At the top of a lift truck's inner mast, each of two chain sheaves turns on a pin between two cheeks. This is the cheek nearer the middle of the truck: 400 a year.

Datum is the pin's axis, y forward, z up. The pin is 39.96 mm in diameter. Below, a cross tie offers its top edge at z = -113.7, 19 mm thick and centred on y = 0. Above, a second tie lies with its underside at z = 160, from y = -37 to 33. Both ties are structural steel.

With the hydraulics at their relief pressure the pin presses down on this cheek with 14 kN. It must line up with the pin's other cheek. A hose pulley of 144 mm diameter turns 0.5 mm from the cheek's inner face.

The cheek is a short post: the pin pushes it down on to the lower tie, and the upper tie keeps it upright. I cut it from 19 mm S355 plate and weld it to both.

The pin presses its bore with 14,000 / (40 x 19) = 18 MPa. The foot is 40 mm wide and stands 10 mm over the tie on each side, which makes room for fillet welds. Where they cross, 19 x 19 mm carry the load with 39 MPa even without the welds.

Round the pin the plate widens to nearly 90 mm, so about 22 mm stay beside the bore. Then it narrows to 65 mm, just inside the upper tie.

Welding pulls cheeks out of line, so the 40 mm bore is reamed together with its partner's afterwards. The inner face stays flat, because the pulley runs so close.

CAD program (OpenSCAD, mm):

```openscad
// Inner cheek.

$fn = 96;
eps = 0.01;

T19 = 19.05;
SHEAVE_Z = 2200;
SHEAVE_PIN_D = 40;
HIGH_TIE_Z = 2045;
CROWN_Z = 2360;

low = HIGH_TIE_Z + 82.55 / 2 - SHEAVE_Z;
top = CROWN_Z - SHEAVE_Z;

function unit(v) = v / norm(v);

// Arc of radius r that rounds the corner at, between its neighbours (counterclockwise).
function corner(before, at, after, r, steps = 8) =
    let (
        back = unit(before - at),
        on = unit(after - at),
        half = acos(back * on) / 2,
        inward = unit(back + on),
        centre = at + inward * r / sin(half),
        middle = atan2(-inward.y, -inward.x),
        sweep = 180 - 2 * half
    )
    [for (i = [0:steps])
        let (a = middle + sweep * (i / steps - 0.5))
        centre + r * [cos(a), sin(a)]];

// Plate in the YZ plane, centred on x = 0, with a bore at the origin.
module lug(points, t, bore) {
    rotate([90, 0, 90])
        difference() {
            linear_extrude(height = t, center = true)
                polygon(points);
            cylinder(d = bore, h = t + 2 * eps, center = true);
        }
}

module inner_cheek() {
    lug(concat(
        [[-20, low], [20, low]],
        corner([20, low], [45, -40], [30, top], 30),
        [[30, top], [-35, top]],
        corner([-35, top], [-45, -40], [-20, low], 30)
    ), T19, SHEAVE_PIN_D);
}

inner_cheek();
```
